This is a swinging rotor blade for a toy quadcopter, for the rotors that turn anticlockwise seen from above. Two such rotors with two blades each make 800,000 a year.

The blade turns freely on a nylon post of 3 mm diameter, 6.2 mm from the rotor's axis. Measured down from the hub plate's underside, the room at the post is 1.9 mm, then comes the clamp plate. The hub's central boss is 5.6 mm in diameter. The arm's top passes 6.5 mm below the hub plate, and the aircraft's body stands at least 56 mm from the rotor's axis.

At 8,500 rpm each blade should lift 0.20 N. It has to survive hitting a chair leg or a finger without splintering, and swing back out by itself as the rotor spins up.

Survival comes first, so the blade is polypropylene: it bends instead of splintering, is light and slides well on nylon. Moulding gives its twist for free.

The eye is 5.7 mm across and 1.7 mm high with a 3.2 mm bore, so it has 0.1 mm free above and below and swings easily. The tip lies 53 mm from the rotor's axis, 3 mm short of the body. The chord is widest, 12.7 mm seen from above, at 23 mm from the pivot. Pitch falls from 23° to 14° at the tip, because the tip moves faster and needs less angle. The lowest trailing edge passes about 2.3 mm over the arm.

Thickness goes from 1.5 mm at the root to 0.8 mm, with blunt edges of at least 0.7 mm that the mould can fill and that are kinder to fingers.

At about 0.4 g the blade pulls outward with 0.0004 × 0.029 × 890² = 9 N. The eye's two walls, 4.25 mm² together, see about 2 MPa.

The model, in build123d:

```python
"""Anticlockwise blade."""

import math
from functools import cache
from build123d import *

PLAY = 0.2
HUB_PLATE = 6.5
CLAMP_Z = (3.6, 4.6)
PIVOT_D = 3
BLADE_EYE = 5.7
BLADE = [(1.9, 1.9, -1.9, 0, 5.55, 1.5), (5, 2, -2.1, 2, 5.55, 1.45), (9.5, 3.6, -4.4, 18, 5.7, 1.25), (15, 5, -7.4, 23, 5.8, 1.1), (23, 5.1, -7.6, 20, 5.85, 1),
         (32, 4.5, -6.3, 17, 5.85, 0.95), (40, 3.7, -4.8, 15, 5.85, 0.9), (44.5, 2.8, -3.7, 14, 5.85, 0.85), (46.8, 1.2, -2.4, 14, 5.85, 0.8)]  # x, leading and trailing edge, pitch, z, thickness


def slope(degrees):
    return math.tan(math.radians(degrees))


def pin(at, d, z0, z1, draft=0.0, on=Plane.XY):
    """A round boss or hole, d across at z0 and narrowing toward z1 by the draft."""
    base = Plane(on.from_local_coords((*at[:2], z0)), x_dir=on.x_dir, z_dir=on.z_dir * math.copysign(1, z1 - z0))
    long = abs(z1 - z0)
    return Solid.make_cone(d / 2, d / 2 - long * slope(draft), long, base) if draft else Solid.make_cylinder(d / 2, long, base)


def blade_line(row, y):
    """Height of the blade's mean line at y: pitched and cambered."""
    _, lead, trail, pitch, z, _ = row
    return z + y * slope(pitch) + 0.012 * (lead - y) * (y - trail) * pitch / 15


@cache
def make_anticlockwise_blade():
    """Drawn about its pivot, with z = 0 at the arm's top, 6.5 below the hub plate's underside."""
    sections = []
    for row in BLADE:
        x, lead, trail, _, _, thick = row
        edge = max(thick - 0.35, 0.7)  # blunt edges, which the mould can fill
        top, bottom = ([(x, y, blade_line(row, y) + side * t / 2) for y, t in ((trail, edge), ((lead + trail) / 2, thick), (lead, edge))] for side in (1, -1))
        sections.append(Wire([Edge.make_spline(top), Edge.make_line(top[2], bottom[2]), Edge.make_spline(bottom[::-1]), Edge.make_line(bottom[0], top[0])]))
    with BuildPart() as blade:
        add(Solid.make_loft(sections))
        add(pin((0, 0), BLADE_EYE, CLAMP_Z[1] + PLAY / 2, HUB_PLATE - PLAY / 2))
        Hole((PIVOT_D + PLAY) / 2)
    return blade.part


result = make_anticlockwise_blade()
```
